This is the metal skin of a 200 W heating cartridge that lies dry in an aluminium casting: with its open end at z = 0, the casting's 10 H7 bore runs to z = 102 and a 9.8 mm hole continues 1 mm beyond. Inside are a live winding 6.6 mm across from z = 13 to 96, which needs at least 0.9 mm of tightly packed powder round it, a rubber seal 9.7 mm across when free and 6 mm long from z = 1.5, and a 1 mm end disc whose outer face lies at z = 103. Two stakes 2.5 mm wide press on the open end outside a radius of 4.4 mm, to hold the cartridge and carry earth-fault current; the skin reaches about 250 °C in damp cabinets, and 20,000 are needed a year.

The powder must end up packed and the outside must fit a reamed bore, so one operation does both. A sawn stainless 304 tube, 10.5 mm across, is filled and then rotary-swaged to 9.95 mm. Stainless steel stands the damp and welds to the end disc.

The fit matters for heat. 200 W over 83 mm of length is 7.7 W/cm², and 0.025 mm of air all round costs about 77,000 × 0.000025/0.035 = 55 K. A looser skin would run hotter in proportion.

The finished bore of 8.6 mm leaves 1.0 mm round the winding and squeezes the seal by 11 %. The wall of 0.675 mm gives the stakes a land from radius 4.4 to 4.975 mm.

Over the last 2 mm the outside tapers to 9.65 mm. It guides the cartridge in, and at z = 102 it measures 9.8 mm, so it seats on the edge where the reamed bore ends.

The part in build123d (millimetres):

```python
"""Sheath. Swaged over its whole length, onto filling, bushing and end disc."""

from build123d import *

SHEATH_D = 9.95
SHEATH_BORE = 8.6
SHEATH_L = 103
POINT_L, POINT_IN = 2, 0.15  # this lead-in seats where the reamed bore ends

inner, outer = SHEATH_BORE / 2, SHEATH_D / 2
with BuildPart() as sheath:
    with BuildSketch(Plane.XZ):
        Polygon((inner, 0), (outer, 0), (outer, SHEATH_L - POINT_L), (outer - POINT_IN, SHEATH_L), (inner, SHEATH_L), align=None)
    revolve(axis=Axis.Z)

result = sheath.part
```
